- Rear half of a toy robot's hollow head. Datum: midway between the ears at eye level, on the joint with the front half; y runs back, z up.
- The front half's outline at the joint: dome radius 47.5; band radius 53.5 from z 14 to −18; jaw radius from 48.5 at z −20 to 36 at z −74; ears 22 across at z −17, to x ±55.5, blended into the jaw by z −46.
- The front half has three posts at x, z = (0, 31) and (±31, −30). Their 4.8 mm tips stand 1 mm behind the joint, through a circuit board whose rear face lies on the joint. They take 2.9 × 13 screws with 5.5 mm heads.
- The neck's 20.1 mm square key enters at z −74. Its tabs' undersides are at z −71.7.
- Two lens stems, 8 mm across, lie on the joint 26° above level.
- 20,000 a year.

The joint plane decides the shape. Everything behind it narrows toward the back, so an ABS moulding with 2 mm walls leaves the tool straight along y. The chin rises 1° from the joint to give draft where it would otherwise be flat.

Half-holes on the joint close round the two lens stems (8.1 mm) and the neck key (20.3 mm), so closing the head traps all three without separate fasteners.

Three wells, 9.4 mm across at the joint, run in from the back. Their front faces press the board against the posts, and a recess 5 mm across and 1.2 mm deep centres each post's tip. The screw heads seat 3.5 mm behind the joint, on a floor 2.3 mm thick, so 9.5 mm of each screw reaches past the joint into its post. The heads stay deep in the wells, out of sight from the front. The shell is painted after moulding.

The model, in CadQuery:

```python
"""Back shell."""

import math
import cadquery as cq

GAP = 0.05  # play round a lens stem, on the radius
DOME_R, VISOR_R, VISOR_TOP, VISOR_LOW, VISOR_Z, HEAD_WALL = 47.5, 53.5, 14, -18, -2, 2
JAW = ((48.5, -20), (41, -45), (36, -74))  # radius, height
CHIN_Z = JAW[-1][1]
JAW_SEAM = 0.68
CHEEK, CHEEK_W = ((53, -17), (50.5, -28), (45.5, -35), (40, -46)), 18  # the blend from each ear down to the jaw: out, height
EAR_D, EAR_Z, EAR_X = 22, -17, 55.5
TEMPLE_RISE = 26
TEMPLE_STEM = 8
HEAD_SCREWS, HEAD_SCREW_SEAT = ((0, 31), (31, -30), (-31, -30)), 3.5
NECK_KEY = 20


def cos(a):
    return math.cos(math.radians(a))


def sin(a):
    return math.sin(math.radians(a))


def tan(a):
    return math.tan(math.radians(a))


def posts(diameter, y0, y1, draft=1):
    """Round bosses or wells with draft, one at each screw: they have that diameter at y0 and widen toward y1."""
    wide = diameter / 2 + (y1 - y0) * tan(draft)
    cones = [
        cq.Solid.makeCone(diameter / 2, wide, y1 - y0, cq.Vector(x, y0, z), cq.Vector(0, 1, 0))
        for x, z in HEAD_SCREWS
    ]
    return cq.Workplane(obj=cq.Compound.makeCompound(cones))


def skull(inset):
    """Dome, visor band, jaw and ears, that far inside the skin."""
    dome, visor = DOME_R - inset, VISOR_R - inset
    top, low = VISOR_TOP - inset * 0.8, VISOR_LOW + inset * 0.6
    on = lambda r, z, centre=0: (math.sqrt(r * r - (z - centre) ** 2), z)
    jaw = [(r - inset, z + lift) for (r, z), lift in zip(JAW, (0.6 * inset, 0, inset - 0.2))]
    seam = [on(visor, VISOR_Z + z, VISOR_Z) for z in (0, -1.6)]

    profile = (
        cq.Workplane("YZ")
        .moveTo(0, dome)
        .threePointArc(on(dome, 35), on(dome, top + 1.5))
        .lineTo(*on(visor, top, VISOR_Z))
    )
    if inset:
        profile = (
            profile.threePointArc(seam[0], on(visor, low, VISOR_Z))
            .lineTo(*jaw[0])
            .threePointArc(jaw[1], jaw[2])
        )
    else:  # a fine groove runs round the band
        side = cq.Edge.makeThreePointArc(*[cq.Vector(*p) for p in jaw])
        at = lambda t: side.positionAt(t).toTuple()[:2]
        groove = at(JAW_SEAM)
        profile = (
            profile.threePointArc(on(visor, top / 2, VISOR_Z), seam[0])
            .lineTo(visor - 0.5, VISOR_Z - 0.8)
            .lineTo(*seam[1])
            .threePointArc(on(visor, low / 2, VISOR_Z), on(visor, low, VISOR_Z))
            .lineTo(*jaw[0])
            .threePointArc(at(0.3), at(JAW_SEAM - 0.01))
            .lineTo(groove[0] - 0.35, groove[1])
            .lineTo(*at(JAW_SEAM + 0.01))
            .threePointArc(at(0.85), jaw[2])
        )
    head = profile.lineTo(0, jaw[2][1]).close().revolve(360, (0, 0, 0), (0, 1, 0))

    r, x = EAR_D / 2 - inset, EAR_X - inset
    ears = (
        cq.Workplane("XY", origin=(0, 0, EAR_Z))
        .polyline([(-x, 0), (x, 0), (x - 0.8, r - 2.5), (x - 2.5, r), (2.5 - x, r), (0.8 - x, r - 2.5)])
        .close()
        .revolve(360, (0, 0, 0), (1, 0, 0))
    )

    cheeks = cq.Solid.makeLoft(
        [
            cq.Workplane("XY", origin=(0, 0, z)).slot2D(2 * (x - 1.2 * inset), CHEEK_W - 2 * inset).val()
            for x, z in CHEEK
        ]
    )

    # the chin rises from the shells' joint, as draft
    chin = CHIN_Z + inset
    rise = chin + VISOR_R * tan(1)
    under = (
        cq.Workplane("YZ")
        .polyline([(-VISOR_R, chin - 1), (VISOR_R, chin - 1), (VISOR_R, rise), (0, chin), (-VISOR_R, rise)])
        .close()
        .extrude(VISOR_R, both=True)
    )
    return head.union(ears).union(cheeks).cut(under)


def temple_plane(side):
    way = cq.Vector(side * cos(TEMPLE_RISE), 0, sin(TEMPLE_RISE))
    return cq.Plane(origin=way * DOME_R, xDir=cq.Vector(0, 1, 0), normal=way)


def shell_openings():
    """The holes on the shells' joint: one at each temple, and a square one for the neck."""
    neck = cq.Workplane("XY", origin=(0, 0, CHIN_Z)).box(NECK_KEY + 0.3, NECK_KEY + 0.3, 3 * HEAD_WALL)
    for side in (-1, 1):
        neck = neck.union(cq.Workplane(temple_plane(side)).circle(TEMPLE_STEM / 2 + GAP).extrude(4, both=True))
    return neck


def head_shell():
    """What both shells share, drawn as the front one."""
    return (
        skull(0)
        .cut(skull(HEAD_WALL))
        .cut(cq.Workplane("XY").box(200, 100, 200, centered=(True, False, True)))
        .cut(shell_openings())
    )


wells = posts(9.4, 0, 45).intersect(skull(HEAD_WALL / 2))
screws = cq.Workplane("XZ").pushPoints(HEAD_SCREWS)
part = (
    head_shell()
    .rotate((0, 0, 0), (0, 0, 1), 180)
    .union(wells)
    .cut(posts(6.2, HEAD_SCREW_SEAT, 50))
    .cut(screws.circle(2.5).extrude(1.2, both=True))
    .cut(cq.Workplane("XZ").pushPoints(HEAD_SCREWS).circle(1.55).extrude(5, both=True))
)

result = part
```
